A loose flower is to rattle on the toy robot's leg, where a toddler can spin it, lift it and chew it. We make 60,000 toys a year, with one flower each.

The leg is an 8.5 mm rod. From its top the flower must pass a collar of 11.2 mm, and then come to rest on a second one, 14.4 mm across. A second loose figure, 5.4 mm thick, lies on top of it. With the figures on both legs lifted and centred on their rods, the other leg's leave it 20 mm from the rod's axis. Both faces are seen, and it may land either way up. It may be pulled along the leg with 90 N, against the lower collar. Even loose, it must not fit a cylinder of 31.7 mm.

A bore of 11.6 mm just clears the upper collar and is 3 mm wider than the rod, so the flower tilts and clatters. Round the bore a narrow bead rests on the lower collar, which lies loosely in a recess of 15.4 mm. The 90 N press on about 15 mm² of bead, some 6 MPa.

Five round petals, 14.4 mm across, reach 19 mm from the axis. The narrowest width over them is more than 35 mm, so the flower stays out of the cylinder.

It is moulded in ABS, coloured through, as paint would be chewed off. At 5.4 mm a solid plate would sink, so each petal is a rounded rim, 1.9 mm wide, round a web of 1.2 mm with one raised vein. Both faces are alike and the mould parts through the middle. Upright, the walls of the sunk fields, 2.1 mm deep, and the sides of the veins would drag in the mould. They have 1° of draft, which narrows the rim's top by 0.04 mm.

The model, in FreeCAD:

```python
"""Flower ring."""

import math

import FreeCAD as App
import Part
from FreeCAD import Vector

LEAD_IN = 0.4  # the chamfer at the bore's mouths
LOW_COLLAR_R = 7.2
RING_T, RING_WEB, RING_RIM, RING_EDGE, RING_BORE_R, RING_HUB_R, RING_HUB_T = 5.4, 1.2, 1.9, 1.5, 5.8, 8.8, 4
RING_BEAD_R, RING_GROOVE, RING_RECESS_R = 6.6, 0.4, LOW_COLLAR_R + 0.5  # a ring rests on its bead, with the leg's collar loose in its recess
VEIN_W = 1
VEIN_H = 0.8
PETAL_AT, PETAL_R, PETALS = 11.8, 7.2, 5


def lathe(points):
    """A solid about Z from (radius, height) corners."""
    corners = [Vector(r, 0, z) for r, z in points]
    section = Part.Face(Part.makePolygon(corners + corners[:1]))
    return section.revolve(Vector(0, 0, 0), Vector(0, 0, 1), 360)


def arc(x, y, z, radius, start, end):
    """A level arc about (x, y, z) between two angles in degrees."""
    points = []
    for angle in (start, (start + end) / 2, end):
        a = math.radians(angle)
        points.append(Vector(x + radius * math.cos(a), y + radius * math.sin(a), z))
    return Part.Arc(*points).toShape()


def drafted(section, base, height, taper):
    """A block on z = base that narrows upwards by the taper in degrees; section(grow, z) gives its outline."""
    grow = -height * math.tan(math.radians(taper))
    return Part.makeLoft([section(0, base), section(grow, base + height)], True, True)


def around(shape):
    """Copies of a shape on +x, one for each petal."""
    return [shape.rotated(Vector(0, 0, 0), Vector(0, 0, 1), -90 + k * 360 / PETALS) for k in range(PETALS)]


def pad(outline, height, edge):
    """A drafted block on z = 0 with a rounded top edge."""
    block = drafted(outline, 0, height, 1)
    top = [e for e in block.Edges if abs(e.CenterOfMass.z - height) < 1e-4]
    return block.makeFillet(edge, top)


def ring(outline, field, vein):
    """A flat figure about z = 0 with a rounded rim, drafted sunk fields with low veins on both faces, and a hub that hangs loosely on a leg."""
    half = pad(outline, RING_T / 2, RING_EDGE)
    half = half.cut(around(drafted(field, RING_WEB / 2, RING_T, -1)))
    half = half.fuse(around(drafted(vein, 0, RING_WEB / 2 + VEIN_H, 1))).removeSplitter()
    face = RING_HUB_T / 2
    slant = math.hypot(0.03, face)
    half = half.cut(lathe([(0, 0), (RING_BORE_R, 0),
                           (RING_BORE_R + 0.03 - LEAD_IN * 0.03 / slant, face - LEAD_IN * face / slant), (RING_BORE_R + 0.03 + LEAD_IN, face),
                           (RING_BEAD_R, face), (RING_BEAD_R + 0.1, face - RING_GROOVE), (RING_RECESS_R, face - RING_GROOVE),
                           (RING_RECESS_R + 0.6, RING_T), (0, RING_T)]))
    return half.fuse(half.mirror(Vector(0, 0, 0), Vector(0, 0, 1))).removeSplitter()


def outline(grow, z):
    """The petals' outline, with its inside corners rounded."""
    blend = 0.8
    step = 360 / PETALS
    half = math.radians(step / 2)
    corner_at = PETAL_AT * math.cos(half) + math.sqrt((PETAL_R + blend) ** 2 - (PETAL_AT * math.sin(half)) ** 2)
    reach = math.degrees(math.atan2(corner_at * math.sin(half), corner_at * math.cos(half) - PETAL_AT))
    edges = []
    for k in range(PETALS):
        angle = -90 + k * step
        a = math.radians(angle)
        edges.append(arc(PETAL_AT * math.cos(a), PETAL_AT * math.sin(a), z, PETAL_R + grow, angle - reach, angle + reach))
        edges.append(arc(corner_at * math.cos(a + half), corner_at * math.sin(a + half), z, blend - grow,
                         angle + reach + 180, angle + step - reach + 180))
    return Part.Wire(edges)


def field(grow, z):
    """The field of a petal on +x, outside the hub, with its outside corners rounded."""
    blend = 0.5
    radius = PETAL_R - RING_RIM
    from_hub, from_petal = RING_HUB_R + blend, radius - blend
    x = (from_hub ** 2 - from_petal ** 2 + PETAL_AT ** 2) / (2 * PETAL_AT)
    y = math.sqrt(from_hub ** 2 - x ** 2)
    hub_angle = math.degrees(math.atan2(y, x))
    petal_angle = math.degrees(math.atan2(y, x - PETAL_AT))
    return Part.Wire([
        arc(PETAL_AT, 0, z, radius + grow, -petal_angle, petal_angle),
        arc(x, y, z, blend + grow, petal_angle, 180 + hub_angle),
        arc(0, 0, z, RING_HUB_R - grow, hub_angle, -hub_angle),
        arc(x, -y, z, blend + grow, 180 - hub_angle, 360 - petal_angle),
    ])


def vein(grow, z):
    """The slot-shaped vein of a petal on +x."""
    radius = VEIN_W / 2 + grow
    reach = (PETAL_R + 1 - VEIN_W) / 2
    x1, x2 = PETAL_AT - 1 - reach, PETAL_AT - 1 + reach
    return Part.Wire([
        arc(x2, 0, z, radius, -90, 90),
        Part.LineSegment(Vector(x2, radius, z), Vector(x1, radius, z)).toShape(),
        arc(x1, 0, z, radius, 90, 270),
        Part.LineSegment(Vector(x1, -radius, z), Vector(x2, -radius, z)).toShape(),
    ])


result = ring(outline, field, vein)
Part.show(result)
```
